This part is both the fixed ring gear and the outer wall of a small planetary gearbox; 300 a year. Distances are from its front face.

Three planets run inside it: module 0.6, 18 teeth, 20 degree pressure angle, tips 12 mm and roots 9.3 mm across, centres 16.2 mm from the axis, teeth from 5.6 to 12.6. They turn on a 40 mm carrier. The ring's share of the backlash is 0.014 mm.

A flange closes the front with a 47.96 mm spigot, 2.5 long. An adapter closes the back, 28 mm behind, with a spigot of the same diameter, 10.5 long. Both are centred by this part. Four M3 screws on a 27.5 mm radius, at 0, 90, 180 and 270 degrees, and four M4 screws at (±25, ±13) pass through from end to end.

At the motor's limit the ring holds back 1.4 Nm, or 22 N at each planet. The outside is in view in a dusty hall.

The planets' pitch radius is 5.4 mm, so the ring's is 16.2 + 5.4 = 21.6 mm, which makes 72 teeth. With 22 N on 7 mm of face, quenched and tempered 42CrMo4 is enough. It needs no hardening after cutting, so it stays round.

The blank is turned from tube and the teeth are broached. Both registers are 48 mm, wider than the 44.7 mm tooth roots, so the broach goes straight through. The teeth run from 3 to 17 mm, past the planets on both sides.

The tips are cut back to 42.2 mm instead of the standard 42.0. That leaves 0.25 mm over the planets' roots, and 1.1 mm round the carrier.

The M4 holes settle the outside. They lie 28.2 mm from the axis and are 4.5 mm wide, so a 64 mm body leaves 1.6 mm of wall outside them and 1.9 inside. The outside is painted against rust.

The model, in CadQuery:

```python
"""Ring housing. Its axis is z, and its front face lies at z = 9.5, so every z here is 9.5 more than the distance from that face."""

import math
import cadquery as cq

CLEARANCE = {2.5: 2.9, 3: 3.4, 4: 4.5, 5: 5.5}
LEAD_IN = 0.5
GEARBOX_D, GEARBOX_CHAMFER = 64, 0.4
FLANGE_END = 9.5
RING_END = 37.5
MODULE, PRESSURE_ANGLE, BACKLASH = 0.6, 20, 0.028
TOOTH_THINNING = BACKLASH / 2  # each gear of a mesh gives half of the backlash
SUN_TEETH = 36
PLANET_TEETH = 18
RING_TEETH = SUN_TEETH + 2 * PLANET_TEETH
RING_TIP_D, RING_TEETH_FROM, RING_TEETH_TO = 42.2, 12.5, 26.5  # tips shortened to clear the planets' roots
REGISTER_D = 48  # centres flange and adapter in the ring housing
TIE_R = 27.5


def fours(a, b):
    """The four places at plus and minus a, plus and minus b."""
    return [(-a, -b), (a, -b), (a, b), (-a, b)]


def polar(radius, angle):
    return radius * math.cos(math.radians(angle)), radius * math.sin(math.radians(angle))


MOUNT_SCREWS = fours(25, 13)
TIE_SCREWS = [polar(TIE_R, a) for a in (0, 90, 180, 270)]


def broken(corners):
    """A closed (diameter, z) outline; a third number chamfers that corner by so much."""
    points = []
    for before, corner, after in zip([corners[-1], *corners], corners, [*corners[1:], corners[0]]):
        d, z = corner[:2]
        if len(corner) == 2:
            points.append((d, z))
            continue
        for other in (before, after):
            step = corner[2] / math.hypot((other[0] - d) / 2, other[1] - z)
            points.append((d + (other[0] - d) * step, z + (other[1] - z) * step))
    return points


def half_section(corners):
    """The sketch that a round piece is revolved from."""
    return cq.Workplane("XZ").polyline([(d / 2, z) for d, z in broken(corners)]).close()


def gear_outline(teeth, root_d, tip_d, thinning, turn=0):
    """Involute teeth, the first centred on x; each flank is an arc through three points of the involute."""
    alpha = math.radians(PRESSURE_ANGLE)
    pitch_r, root, tip = MODULE * teeth / 2, root_d / 2, tip_d / 2
    base = pitch_r * math.cos(alpha)

    def half_angle(r):
        a = math.acos(base / r)
        return math.degrees((math.pi * MODULE / 2 - thinning) / (2 * pitch_r) + math.tan(alpha) - alpha - math.tan(a) + a)

    step = 360 / teeth
    outline = cq.Workplane("XY").moveTo(*polar(root, turn - half_angle(root)))
    for k in range(teeth):
        middle = turn + k * step
        outline = (
            outline
            .threePointArc(polar(pitch_r, middle - half_angle(pitch_r)), polar(tip, middle - half_angle(tip)))
            .threePointArc(polar(tip, middle), polar(tip, middle + half_angle(tip)))
            .threePointArc(polar(pitch_r, middle + half_angle(pitch_r)), polar(root, middle + half_angle(root)))
            .threePointArc(polar(root, middle + step / 2), polar(root, middle + step - half_angle(root)))
        )
    return outline.close()


RING_OUTSIDE = [(GEARBOX_D, FLANGE_END, GEARBOX_CHAMFER), (GEARBOX_D, RING_END, GEARBOX_CHAMFER)]
RING_INSIDE = [(REGISTER_D, RING_END, LEAD_IN), (REGISTER_D, RING_TEETH_TO, LEAD_IN), (RING_TIP_D, RING_TEETH_TO), (RING_TIP_D, RING_TEETH_FROM), (REGISTER_D, RING_TEETH_FROM, LEAD_IN), (REGISTER_D, FLANGE_END, LEAD_IN)]


def ring_broach():
    """The room inside the ring gear's teeth."""
    return gear_outline(RING_TEETH, RING_TIP_D - MODULE / 10, MODULE * (RING_TEETH + 2.5), -TOOTH_THINNING, turn=180 / RING_TEETH)


result = (
    half_section(RING_OUTSIDE + RING_INSIDE)
    .revolve(360, (0, 0, 0), (0, 1, 0))
    .cut(ring_broach().extrude(RING_END))
    .copyWorkplane(cq.Workplane("XY", origin=(0, 0, RING_END)))
    .pushPoints(TIE_SCREWS)
    .hole(CLEARANCE[3])
    .pushPoints(MOUNT_SCREWS)
    .hole(CLEARANCE[4])
)
```
